Two track rollers share one axle under or over a sliding rail. This piece keeps a roller away from the upright beside it and passes the clamping force on to the roller's inner ring.

Measured from the roller's side face, the upright or its shim begins 21 mm outward. The axle is 14.98 mm in diameter and ends 0.5 mm short of that face. An M8 bolt through the axle clamps the whole stack with up to 20 kN. The upright is mild steel with a slot 8.5 mm wide and 12.5 mm long around the bolt.

A plastic guide pad lies 15 mm from the axle's centre line, and the piece must not touch it. It doesn't turn. Eight go into each tool, 40 a year.

The length has to be 21 mm and the bore 15 mm, so what remains is the wall. It must carry 20 kN without crushing itself or the softer upright.

An outside diameter of 20 mm gives π/4 × (20² − 15²) = 137 mm², or 146 MPa, which C45 takes easily. The end faces are 19 mm across inside their broken edges and press with 187 MPa, still under the mild steel upright's yield of 235 MPa. The ring's bore is larger than the slot's 12.5 mm length, so the ring bears on solid metal all round if the bolt sits near the slot's middle. It clears the pad by 5 mm.

The sleeve is turned and reamed, with both faces square to the bore so that the stack clamps straight. Its outer edges are broken by 0.5 mm. Because the axle stops short, the sleeve and not the axle meets the upright, and the roller's ring is truly clamped.

The model, in build123d:

```python
"""Side spacer."""

from build123d import *

ROLLER_BORE = 15
SPACER_D, SIDE_SPACER = 20, 21


def outline(*corners):
    """A polygon; a corner (x, y, r) is rounded."""
    with BuildSketch(mode=Mode.PRIVATE) as sketch:
        points = [c[:2] for c in corners]
        turning = sum(a[0] * b[1] - b[0] * a[1] for a, b in zip(points, points[1:] + points[:1]))
        Polygon(*(points if turning > 0 else points[::-1]), align=None)
        for corner in corners:
            if len(corner) > 2:
                fillet(sketch.vertices().sort_by_distance((*corner[:2], 0))[0], corner[2])
    return sketch.sketch


def turned(*profile):
    """A round piece from its half section: radius, z."""
    with BuildPart() as part:
        with BuildSketch(Plane.XZ):
            add(outline(*profile))
        revolve(axis=Axis.Z)
    return part.part


inside = ROLLER_BORE
outside = SPACER_D
length = SIDE_SPACER
edge = 0.5

r, big = inside / 2, outside / 2
rim = [(big - edge, 0), (big, edge), (big, length - edge), (big - edge, length)] if edge else [(big, 0), (big, length)]

result = turned((r, 0), *rim, (r, length))
```
